In a fire-resistant busway, four insulated live bars are clamped as one stack between earthed metal: a bare earth bar at the front and a steel wall at the rear. This part goes between stack and earth, on both sides.
- Area to cover on each side: 1710 long between the end seals. The earth bar is 120 high; the live bars' flats are 115 high. The housing is 128 high inside.
- Two pieces lie end to end on each side, as our machines take 1250 at most.
- The live bars have 1.25 of mica insulation of their own. The voltage to earth is 398 V.
- A short circuit presses with 46 kN per metre of length. The clamp must not slacken with time.
- About 175 W has to leave through each side.
- Insulation must last 180 minutes at 950 °C.
- Quantity: 24,000 a year.

Clamp force, fault force and heat all pass through this layer, so it has to be hard, thin and fireproof. Rigid mica sheet is all three. Felt would give way and slacken the clamp, and a plastic sheet would be gone in the fire.

Each piece is a plain rectangle of 855 x 120, half of the 1710, die-cut from 1 mm sheet. The butt joint at mid-length is no bare spot, because the live bars' own 1.25 of mica runs on behind it.

A height of 120 covers the whole earth bar and overlaps the live bars' flats by 2.5 at each edge. It leaves 4 to the housing above and below.

With the bars' insulation, 1 mm makes 2.25 to earth. The fault puts 46 / 115 = 0.4 MPa on it. Heat costs little: 175 W over 0.2 m² through 1 mm, at about 0.3 W/mK, is a drop of 3 K.

The part in build123d (millimetres):

```python
"""Side packer. Rigid mica board on each flat of the live stack, which passes the clamp, the fault force and the heat"""

from build123d import *

HOUSING_LENGTH = 1770
BAR_HEIGHT = 120  # centred in the housing
PACKER = 1
END_SEAL_DEPTH = 30  # inside the housing
CLAMPED_LENGTH = HOUSING_LENGTH - 2 * END_SEAL_DEPTH
PACKER_LENGTH = CLAMPED_LENGTH / 2  # two lengths butt on each face, as a cutting die takes 1250 at most

with BuildPart() as packer:
    with BuildSketch():
        Rectangle(PACKER_LENGTH, BAR_HEIGHT)
    extrude(amount=PACKER / 2, both=True)

result = packer.part
```
